Flank of the welded housing of a driverless stacker; it joins the nose to the rear frame and carries the covers.

- Datum: u forward from the wall's rear edge, z up from the floor.
- Back wall: u = 0 to 12.7. Bulkhead: u = 224 to 232. Castor deck: z = 155 to 171, from the bulkhead to u = 495.
- A battery 205 wide, centred at u = 118.4, z = 105 to 831, rolls out through the wall on a floor at z = 98.
- M6 cover screws (u, z): (40, 889), (320, 889), (379, 640), (430, 370), (247, 252), (440, 168), (200, 76), (40, 76). M8: (265, 118), (465, 118).
- An 80 mm fan or horn at (277, 809), opening 76, M4 screws on a 71.5 square.
- A fitter must reach springs and oil tank behind u = 270 to 450, z = 215 to 460.
- The nose wheels push up with 5 kN a side, about u = 350.
- Room: z = 55 to 940, u up to 500. 400 a year.

Most of this wall is openings, so I laser-cut it flat from 7.94 mm S355. That thickness gives an M8 screw about a diameter of thread, so the cover screws need no nuts behind the wall.

The battery window runs exactly from the back wall's inner face to the bulkhead, 211 mm wide, which leaves 3 mm each side of the tray. Its sill lies 2 mm below the floor's top, so nothing catches as the tray rolls out. Above it a 57 mm strip holds the rearmost of the upper cover screws.

The hand hole is cut inside the nose part of the wall. The strip below it is 157 mm deep and would carry the wheels' push alone: 5 kN × 118 mm to the bulkhead / 32,600 mm³ is 18 MPa. The front edge steps back with height but stays outside the cover screws. One shape serves both sides, turned over.

The part in CadQuery (millimetres):

```python
"""Side wall. The sketch's x is -250 - u, so the nose lies toward -x; its y is the height z."""

import cadquery as cq

T8 = 7.94
T13 = 12.7
T19 = 19.05
T51 = 50.8
CLEAR = {3: 3.4, 4: 4.5, 5: 5.5, 6: 6.6, 8: 9, 10: 11, 12: 13.5, 16: 17.5}  # ISO 273 medium
SIDES = (-1, 1)
LEG_LOW = 28
LEG_TOP = LEG_LOW + T51
REAR = -250
VENT = (-515, 809)
FAN_PITCH = 71.5
FAN_BORE = 76
HOOD_SCREWS = [(-290, 889), (-570, 889), (-629, 640), (-680, 370)]
FAN = (VENT[0] - 12, VENT[1])
QUARTER_SCREWS = [(-497, 252), (-690, 168)]
GUARD_Z = (58, 134)
GUARD_SCREWS = [(-515, 118), (-715, 118)]
SILL_SCREWS = [(-450, 76), (-290, 76)]
FLOOR_TOP = LEG_TOP + T19
BACK_WALL_X = REAR - T13
SIDE_FRONT = -745
SIDE_TOP = 925
BATTERY_WINDOW = (-474, BACK_WALL_X, FLOOR_TOP - 2, 868)


def grid(dx, dy, x=0, y=0):
    return [(x + a * dx / 2, y + b * dy / 2) for a in SIDES for b in SIDES]


def contour(*corners):
    """A plate T8 thick through corners (x, y), or (x, y, radius) where they are rounded."""
    plate = cq.Workplane("XY").polyline([c[:2] for c in corners]).close().extrude(T8)
    for x, y, radius in (c for c in corners if len(c) > 2):
        plate = plate.edges(cq.selectors.NearestToPointSelector((x, y, T8 / 2))).fillet(radius)
    return plate


def window(x, y, width, height, radius):
    return cq.Workplane("XY").center(x, y).rect(width, height).extrude(T8).edges("|Z").fillet(radius)


wall = contour((SIDE_FRONT, GUARD_Z[0], 10), (REAR, GUARD_Z[0]), (REAR, SIDE_TOP), (-605, SIDE_TOP, 30), (-655, 640), (SIDE_FRONT, 330, 100))
wall = wall.cut(contour((-700, 215, 20), (-520, 215, 20), (-520, 460, 20), (-635, 460, 20), (-650, 330, 40), (-700, 300, 20)))  # hand hole to the springs and the tank
x0, x1, z0, z1 = BATTERY_WINDOW
wall = wall.cut(window((x0 + x1) / 2, (z0 + z1) / 2, x1 - x0, z1 - z0, 3))  # the battery rolls out through it

result = (
    wall.faces(">Z").workplane(origin=(0, 0, T8))
    .pushPoints([FAN]).hole(FAN_BORE)
    .pushPoints(grid(FAN_PITCH, FAN_PITCH, *FAN)).hole(CLEAR[4])
    .pushPoints(HOOD_SCREWS + QUARTER_SCREWS + SILL_SCREWS).hole(6)
    .pushPoints(GUARD_SCREWS).hole(8)
)
```
